- Purpose: a second barrier between a high-voltage circuit board and the earthed metal floor under it, should a part or a clipped lead come loose.
- Highest voltage to earth: 2.35 kV.
- Datum: the board's rear left corner, seen from above. The board covers x 0 to 176 mm and y 0 to 252 mm.
- Live screw heads hang 8.1 mm above the floor, and at least 6 mm of air must remain.
- Metal posts, 4.2 mm in diameter, stand on the floor at (5, 5), (171, 5), (114, 133), (5, 247) and (171, 247). They are in place first.
- Cable mounts stand 9.1 mm behind the board's rear edge.
- Closed case, up to 70 °C inside, no flame spread allowed.
- 1,000 a year.

The voltage asks for little thickness: at about 15 kV/mm, 0.5 mm of polycarbonate stands roughly 7 kV, three times what is needed. It also leaves 7.6 mm of air under the screw heads. I take a flame-retardant (V0) grade with adhesive on the back, so the sheet cannot lift towards the live parts.

It is a flat rectangle of 182 × 258 mm, 3 mm larger than the board on every side. A lead that drops at the board's edge still lands on film, and the sheet stays 6.1 mm clear of the cable mounts.

Five 5 mm holes drop over the posts with 0.4 mm of room all round. That is enough to lay the sheet by hand, and leaves little bare floor. The corners have a 2 mm radius so that they do not catch and peel. A steel-rule die cuts outline and holes together.

The model, in CadQuery:

```python
"""Insulating sheet."""

import cadquery as cq

FILM = 0.5
AMP_OUTLINE = (0, 0, 176, 252)
AMP_HOLES = [(5, 5), (171, 5), (114, 133), (5, 247), (171, 247)]
outline = AMP_OUTLINE
holes = AMP_HOLES
thickness = FILM
hole_d = 5
margin = 3

x0, y0, x1, y1 = outline
board = (
    cq.Workplane("XY")
    .center((x0 + x1) / 2, (y0 + y1) / 2)
    .rect(x1 - x0 + 2 * margin, y1 - y0 + 2 * margin)
    .extrude(thickness)
    .edges("|Z")
    .fillet(2)
)
cutters = cq.Workplane("XY").pushPoints(holes).circle(hole_d / 2).extrude(thickness)

result = board.cut(cutters)
```
